The outermost wire layer of a transformer coil must stay tight for life, and the thin leads that run up its face need something to be tied to. Design a binding that goes round the coil; four are used on each.

The coil's outside is an oval: two half circles of 143 mm radius with their centres 18 mm apart, joined by straight sides. It is 380 mm high. The next coil's surface is 14 mm away, with a 3 mm insulating board midway between them. Oil must reach most of the wire.

Everything is dried hot under vacuum and then stands in oil at up to about 100 °C. The wire is at 10 kV, so nothing may conduct. That makes 7200 bindings a year.

Tape suits an oval better than any made hoop, because it follows the coil as it was really wound. I use insulating shrink tape, wound in place: the drying heat tightens it just when the paper underneath loses water and slackens.

The finished band is 25 mm wide and 0.5 mm thick. Four of them cover 100 of the coil's 380 mm, so about three quarters of the face stays open to the oil. The width gives a lead a firm place to be tied.

Thickness matters on the side toward the next coil. There are 5.5 mm between the wire and the board, and the band leaves 5 of them free.

CAD program (build123d, mm):

```python
"""Coil band."""

from functools import cache
from build123d import *

LV_BUILD = 16
HV_LAYERS = 10
WIRE_OVER = 2.22
LAYER_PAPER = 0.6
OUTER_PAPER = 0.4
HV_BUILD = round(HV_LAYERS * WIRE_OVER + (HV_LAYERS - 1) * LAYER_PAPER + OUTER_PAPER)
LV_DUCT = 5
START_BULGE = 3
FINISH_BULGE = 5
COIL_XS = (-LV_DUCT, START_BULGE + LV_DUCT + FINISH_BULGE)  # centres of the oval's two half circles; x counts from the axis of the core's limb inside the coil, 4 off the oval's middle
BAND_W = 25
COIL_BAND_T = 0.5
WRAP_R = 83
WRAP_T = 2
BARRIER_T = 2
DUCT = 6
LV_R = WRAP_R + WRAP_T
BARRIER_R = LV_R + LV_BUILD + DUCT
HV_R = BARRIER_R + BARRIER_T + DUCT


def oval(radius, first, last):
    """Two half circles about those places on the x axis."""
    with BuildSketch() as sketch:
        SlotCenterPoint(((first + last) / 2, 0), (last, 0), 2 * radius)
    return sketch.sketch


def sleeve(radius, build, height):
    with BuildPart() as part:
        with BuildSketch():
            add(oval(radius + build, *COIL_XS))
            add(oval(radius, *COIL_XS), mode=Mode.SUBTRACT)
        extrude(amount=height / 2, both=True)
    return part.part


@cache
def make_coil_band():
    return sleeve(HV_R + HV_BUILD, COIL_BAND_T, BAND_W)


result = make_coil_band()
```
